We need the shaft that opens and shuts a half nut when the user turns a knob. Its axis is the datum, with z from the deck. The nut's top is at z 18 and has a slot 3 deep; with the nut shut, the slot runs from x -2.31 to 4.2 and y -3.82 to 0.38. Turning must draw the nut at least 3 mm toward +y and leave it there, and neither thrust nor spring may turn the shaft back. Bushes of 8 mm bore sit at z 18.5 to 26.5 and 34 to 42. Their 10 mm housing bore ends at z 43.1, where a 6.2 hole leads out to z 47. The knob has a 6 mm bore from z 47.5 to 59 and an M3 set screw at z 54. A sprung 2.5 mm ball presses from +y at z 30 and should click at both ends. The thread pushes the nut toward +y with up to 240 N; the spring returns it with 58 N. Yearly need: 600.

Stainless 303 turns well and stands spills. The 8 mm body and 6 mm stem are turned; the eccentric pin and the knob's flat are milled, and the ball's dimples drilled.

The pin is 4 mm thick and stands 1.8 mm off the axis. At both ends of a 200° turn it lies 10° past dead centre against the slot's end wall, so thrust and spring press it into its stop and not back. The nut moves 2 × 1.8 × cos 10° = 3.55 mm, less 0.15 of play: 3.4.

The pin is 2.8 mm long, which clears the slot's floor by 0.25. At 240 N its root sees 240 × 1.43 / 6.28 = 55 MPa. The body starts 0.05 mm above the nut, so the lower bush supports it close to the load.

Two 2 mm dimples, 200° apart, catch the ball between the bushes. The shoulder at z 43 keeps the shaft from lifting out, with 0.1 mm of play. The flat is 10 mm long and 1.5 deep.

The model, in FreeCAD:

```python
"""Cam shaft."""

import FreeCAD as App
import Part
from FreeCAD import Vector
from math import cos, radians, sin

AXIS_H = 12
NUT_W = 12
CAM_D = 8
CAM_SHOULDER = 43
STEM_D = 6
DETENT_H = 30
DIMPLE_D = 2
STEM_TOP, STEM_FLAT, STEM_FLAT_L = 59, 4.5, 10
PIN_D, PIN_L, THROW, PAST_CENTRE = 4, 2.8, 1.8, 10  # eccentric
PIN_X, PIN_Y = -THROW * sin(radians(PAST_CENTRE)), -THROW * cos(radians(PAST_CENTRE))
CAM_TURN, CAM_LOW = 180 + 2 * PAST_CENTRE, AXIS_H + NUT_W / 2 + 0.05
DIMPLES = [Vector(sin(radians(turn)), cos(radians(turn)), 0) for turn in (0, CAM_TURN)]

cam = Part.makeCylinder(CAM_D / 2, CAM_SHOULDER - CAM_LOW, Vector(0, 0, CAM_LOW))
stem = Part.makeCylinder(STEM_D / 2, STEM_TOP - 0.5 - CAM_SHOULDER, Vector(0, 0, CAM_SHOULDER))
tip = Part.makeCone(STEM_D / 2, STEM_D / 2 - 0.5, 0.5, Vector(0, 0, STEM_TOP - 0.5))
pin = Part.makeCylinder(PIN_D / 2, PIN_L, Vector(PIN_X, PIN_Y, CAM_LOW - PIN_L))
shaft = cam.multiFuse([stem, tip, pin]).removeSplitter()

# flat for the knob's set screw
shaft = shaft.cut(Part.makeBox(STEM_D, STEM_D, STEM_FLAT_L,
                               Vector(-STEM_D / 2, STEM_FLAT - STEM_D / 2, STEM_TOP - STEM_FLAT_L)))

for way in DIMPLES:
    mouth = way * (CAM_D / 2) + Vector(0, 0, DETENT_H)
    shaft = shaft.cut(Part.makeCone(DIMPLE_D / 2, DIMPLE_D / 4, DIMPLE_D / 4, mouth, way * -1))
    shaft = shaft.cut(Part.makeCylinder(DIMPLE_D / 4, DIMPLE_D / 2, mouth, way * -1))

result = shaft
Part.show(result)
```
